- Seat and housing of a pump's outlet valve, between a tee below and a spout above. Flow is upwards.
- Joints: ISO 2852 clamps and gaskets. Below, a 64 mm flange on a 42 mm bore; above, a 50.5 mm flange on a 34.9 mm bore.
- Datum: the face round the seat's mouth.
- Valve disc: 28 mm across, closing on a cone 30° to the axis. Wings of 21.7 mm guide it below and reach 18 mm under the datum. It lifts 9 mm.
- Stem guide: a loose ring with a rim 37.8 mm across and 3 mm thick. Its top lies 30 mm above the datum, level with the upper flange, where the gasket holds it down.
- Pressure: 7.1 bar.
- Sauces and syrups; opened and washed by hand at each change of product. No pockets where product can lodge.
- 200 a year.

Seat, wing bore and stem guide must share one axis, or the disc closes crooked. I turn the cover from 316L bar and cut all three in one chucking, then polish it.

The height follows from the valve: 30 mm above the seat for the guide, and 19 mm below it, so that the 18 mm wings end inside the cover. That makes 49 mm between the flange faces.

From below, an 8 mm cone narrows the tee's 42 mm to the 22 mm wing bore and leads paste and trapped air up to the seat. Above the seat the housing opens to the spout's 34.9 mm, which leaves about 340 mm² round the disc. Its lower corner has a 2 mm radius, so product rinses out.

The housing's wall is 1.6 mm, at 0.71 × 34.9 / 3.2 = 7.7 N/mm². A ledge of 38 × 3 mm at the top takes the guide's rim flush with the flange.

CAD program (CadQuery, mm):

```python
"""Outlet cover. Seat and housing of the outlet check, between the tee's clamp and the spout's.

The origin is on the lower flange's face, with z upwards; the brief's datum, the face round the seat's mouth, lies at z = 19.
"""

from math import radians, tan
import cadquery as cq

EDGE = 0.3  # chamfer on machined edges
TEE_BORE = 42
TEE_FLANGE = 64
SPOUT_D, SPOUT_BORE, SPOUT_FLANGE = 38.1, 34.9, 50.5
BEAD_CIRCLE = {TEE_FLANGE: 56.5, SPOUT_FLANGE: 43.5}
FLANGE_RIM = 2.85
FLANGE_ANGLE = 20
NECK_R = 2
BEAD_R, BEAD_DEPTH = 1.5, 1.6  # the standard's groove
OUTLET_L, OUTLET_FUNNEL = 49, 8
SEAT_BORE, SEAT_MOUTH, SEAT_ANGLE = 22, 28, 30
SEAT_DEPTH = (SEAT_MOUTH - SEAT_BORE) / 2 / tan(radians(SEAT_ANGLE))
GUIDE_D = 38
GUIDE_RIM = 3
GUIDE_TOP = 30


def turned(points):
    """A solid turned about Z from the (radius, z) points of its section."""
    return cq.Workplane("XZ").polyline(points).close().revolve(360, (0, 0, 0), (0, 1, 0))


def cone(d1, d2, z, height):
    return turned([(0, z), (d1 / 2, z), (d2 / 2, z + height), (0, z + height)])


def rim(part, d, z):
    """The round edge of that diameter at height z."""
    return part.edges("%CIRCLE").filter(
        lambda edge: abs(edge.radius() - d / 2) < 0.001 and abs(edge.Center().z - z) < 0.001
    )


def flange_back(flange, d):
    """The thickness of a clamp flange at diameter d."""
    return FLANGE_RIM + (flange - d) / 2 * tan(radians(FLANGE_ANGLE))


def bead(flange, z, width, height):
    return (
        cq.Workplane("XZ")
        .moveTo(BEAD_CIRCLE[flange] / 2, z)
        .slot2D(height, width, 90)
        .revolve(360, (0, 0, 0), (0, 1, 0))
    )


def clamp_flange(part, flange, d, z, way):
    """A clamp flange on a neck d across, with its gasket groove; its face lies at z and looks up (1) or down (-1)."""
    edge, back = z - way * FLANGE_RIM, z - way * flange_back(flange, d)
    part = part.union(turned([(d / 2, z), (flange / 2, z), (flange / 2, edge), (d / 2, back)]))
    part = rim(part, d, back).fillet(NECK_R)
    part = rim(part, flange, z).chamfer(EDGE)
    return part.cut(bead(flange, z, 2 * BEAD_R, 2 * BEAD_DEPTH))


seat = OUTLET_L - GUIDE_TOP
cover = cq.Workplane("XY").circle(SPOUT_D / 2).circle(SEAT_BORE / 2).extrude(OUTLET_L)
cover = clamp_flange(cover, TEE_FLANGE, SPOUT_D, 0, -1)
cover = clamp_flange(cover, SPOUT_FLANGE, SPOUT_D, OUTLET_L, 1)
cover = cover.cut(cq.Workplane("XY", origin=(0, 0, seat)).circle(SPOUT_BORE / 2).extrude(GUIDE_TOP))
cover = rim(cover, SPOUT_BORE, seat).fillet(NECK_R)  # leaves no corner for the product to lodge in
cover = cover.cut(cq.Workplane("XY", origin=(0, 0, OUTLET_L)).circle(GUIDE_D / 2).extrude(-GUIDE_RIM))
cover = cover.cut(cone(TEE_BORE, SEAT_BORE, 0, OUTLET_FUNNEL))  # leads paste and air up to the seat
cover = cover.cut(cone(SEAT_BORE, SEAT_MOUTH, seat - SEAT_DEPTH, SEAT_DEPTH))

result = cover
```
